Design the housing that closes a water-cooled motor at the rear and carries a sliding bearing seat. Distances run forward from the jacket's rear face, angles counterclockwise as seen from the rear.

- Jacket: 80.2 mm bore. On 92 mm: M5 threads at 45, 135, 225 and 315°, 5 mm water holes at 120 and 300°, a 3 mm dowel at 345°. Air: 3 mm, 150°, on 90 mm.
- Rear cover: sits 12 mm behind the datum, with a skirt bored 104 mm, the same ports, a dowel hole at 75° on 92 mm, a 77 mm O-ring and M5 screws at 0, 90, 180 and 270° on 90 mm.
- Bush for the seat: 60.02 mm outside, 24.5 mm long, pressed in from 33 mm.
- Seat: 74 mm flange, to be stopped at 8 mm; side load 120 N.
- On 68 mm: six 5 mm springs every 60° from 0°, 16 mm long, pushing a plate at 2 mm with 180 N; 3 mm guide pin at 30°; motor leads at 270°.

Water is inhibited, at 3 bar, and must not reach the motor. Make 2,000 a year.

Water and air cross this part on their way to the jacket, so it is stainless 304, turned, drilled, ground and passivated.

A hub 33 mm long fills the jacket bore with 0.02 mm of play and centres the bearings. Its 60 mm bore leaves a 10 mm wall, which has room for the springs, pin and leads. Both ends of the lead hole are rounded to 0.5 mm, because sharp ends can cut the leads' insulation. The spring pockets are 5.5 mm wide and 10 mm deep; their floors lie 18 mm forward of the datum, which gives the 16 mm spring length. Behind the hub bore, a 75 mm well clears the seat's flange, and its floor is the stop at 8 mm.

The flange is 12 mm thick and carries the ports straight through. Each port has a 1.2 mm deep recess on both faces, which squeezes a 1.5 mm O-ring by 20%. A further O-ring on the hub stops any leak from the joint before it reaches the motor.

The jacket screws are sunk 5.3 mm, so the cover can lie flat on the rear face.

CAD program (build123d, mm):

```python
"""Rear housing. z runs rearward from the hub's front end; the jacket's rear face, the brief's datum, is at z = 33."""

from math import cos, radians, sin, tan
from build123d import *

class Turned:
    def __init__(self, outside, bore, grooves=(), recesses=()):
        self.outside, self.bore, self.grooves, self.recesses = outside, bore, grooves, recesses


class Holes:
    def __init__(self, circle, angles, z, way, d=0, depth=0, tap=None, seat=None, lean=0):
        self.circle, self.angles, self.z, self.way = circle, angles, z, way
        self.d, self.depth, self.tap, self.seat, self.lean = d, depth, tap, seat, lean


REARWARD = 1
FORWARD = -1
SQUARE, DIAGONAL = range(0, 360, 90), range(45, 360, 90)
M5 = (5, 0.8)
M5_HEAD = (9, 5.3)
SLIP = 0.02
PRESS = 0.02
EDGE = 0.3
LEAD_IN = 0.5
FLANGE_L = 12
PORT_CIRCLE = 90
REAR_CIRCLE = 92  # water holes, screws and dowels of the rear housing
INLET = 300
OUTLET = 120
AIR = 150
WATER_D = 5
AIR_D = 3
WATER_SEAL = (8.5, 1.2)
AIR_SEAL = (6.5, 1.2)
GLAND_W = 3
GLAND_DEEP = 1.5
PIN_D, DOWEL_L, DOWEL_SUNK, DOWEL_ANGLE = 3, 8, 5, 345
REAR_WIDTH = 12  # bearing 7005C
REAR_SPACER_L = 4
REAR_SET = 2 * REAR_WIDTH + REAR_SPACER_L
SEAT_FLOOR = 3
HUB_D = 80.2
HUB_L = 33
REAR_FLANGE_D, WELL_D, HOUSING_L = 104, 75, HUB_L + FLANGE_L
HUB_GLAND_Z = 18
BUSH_D = 60
BUSH_L = 25
SEAT_L = SEAT_FLOOR + REAR_SET
SPRING_CIRCLE, SPRING_ANGLES = 68, range(0, 360, 60)
SPRING_D = 5
SPRING_L = 16
PIN = 30
PIN_SUNK = 7.5
LEADS = 270
LEAD_ROUND = 0.5  # at both ends of the lead hole, to spare the insulation
REAR_HOUSING = Turned(
    outside=[(HUB_D - SLIP, 0, LEAD_IN), (HUB_D - SLIP, HUB_L),
             (REAR_FLANGE_D - 0.1, HUB_L, EDGE), (REAR_FLANGE_D - 0.1, HOUSING_L, LEAD_IN)],
    bore=[(BUSH_D, 0, EDGE), (BUSH_D, BUSH_L, EDGE), (WELL_D, BUSH_L), (WELL_D, HOUSING_L, EDGE)],
    grooves=[(HUB_D - 2 * GLAND_DEEP, HUB_GLAND_Z, GLAND_W)])
HOUSING_SCREWS = Holes(REAR_CIRCLE, DIAGONAL, HOUSING_L, FORWARD, d=5.5, depth=FLANGE_L, seat=M5_HEAD)
HOUSING_TAPS = Holes(PORT_CIRCLE, SQUARE, HOUSING_L, FORWARD, d=4.2, depth=FLANGE_L, tap=(*M5, FLANGE_L))
HOUSING_FACES = (HUB_L, REARWARD), (HOUSING_L, FORWARD)
HOUSING_WATER = [Holes(REAR_CIRCLE, (INLET, OUTLET), *face, d=WATER_D, depth=FLANGE_L / 2 + 0.5, seat=WATER_SEAL)
                 for face in HOUSING_FACES]
HOUSING_AIR = [Holes(PORT_CIRCLE, [AIR], *face, d=AIR_D, depth=FLANGE_L / 2 + 0.5, seat=AIR_SEAL) for face in HOUSING_FACES]
SPRING_POCKETS = Holes(SPRING_CIRCLE, SPRING_ANGLES, BUSH_L, FORWARD, seat=(SPRING_D + 0.5, SPRING_L + BUSH_L - SEAT_L))
LEAD_HOLE = Holes(SPRING_CIRCLE, [LEADS], BUSH_L, FORWARD, d=5.5, depth=BUSH_L)
PIN_HOLE = Holes(SPRING_CIRCLE, [PIN], BUSH_L, FORWARD, d=PIN_D - PRESS, depth=PIN_SUNK + 1)
HOUSING_LOCATOR = Holes(REAR_CIRCLE, [DOWEL_ANGLE], HUB_L, REARWARD, d=PIN_D + 0.2, depth=DOWEL_L - DOWEL_SUNK + 1)
HOUSING_DOWEL = Holes(REAR_CIRCLE, [DOWEL_ANGLE - 270], HOUSING_L, FORWARD, d=PIN_D - PRESS, depth=DOWEL_SUNK + 1)
UP = (Align.CENTER, Align.CENTER, Align.MIN)


def polar(circle, angle, z=0):
    return Vector(circle / 2 * cos(radians(angle)), circle / 2 * sin(radians(angle)), z)


def mouths(holes):
    """A plane at the mouth of each hole, looking into it."""
    slope = tan(radians(holes.lean)) if holes.way else 1
    return [Plane(polar(holes.circle, a, holes.z), z_dir=polar(-2 * slope, a, holes.way)) for a in holes.angles]


def half_section(shape):
    corners = shape.outside + shape.bore[::-1]
    with BuildSketch(Plane.XZ, mode=Mode.PRIVATE) as section:
        Polygon(*[(d / 2, z) for d, z, *_ in corners], align=None)
        for d, z, edge in [c for c in corners if any(c[2:])]:
            corner = section.vertices().sort_by_distance((d / 2, z, 0))[0]
            (chamfer if edge > 0 else fillet)(corner, abs(edge))
        for grooves, side in ((shape.grooves, Align.MIN), (shape.recesses, Align.MAX)):
            for d, z, width in grooves:
                with Locations((d / 2, z)):
                    Rectangle(d / 2, width, align=(side, Align.MIN), mode=Mode.SUBTRACT)
    return section.sketch


def drill(*patterns):
    for holes in patterns:
        with Locations(*mouths(holes)):
            for d, *_, depth in filter(None, [holes.d and (holes.d, holes.depth), holes.tap, holes.seat]):
                Cylinder(d / 2, depth, align=UP, mode=Mode.SUBTRACT)


with BuildPart() as housing:
    revolve(half_section(REAR_HOUSING), Axis.Z)
    drill(LEAD_HOLE)  # first, while its ends are the smallest circles
    fillet(housing.edges().filter_by(GeomType.CIRCLE).group_by(SortBy.LENGTH)[0], LEAD_ROUND)
    drill(HOUSING_SCREWS, HOUSING_TAPS, *HOUSING_WATER, *HOUSING_AIR, SPRING_POCKETS, PIN_HOLE,
          HOUSING_LOCATOR, HOUSING_DOWEL)

result = housing.part
```
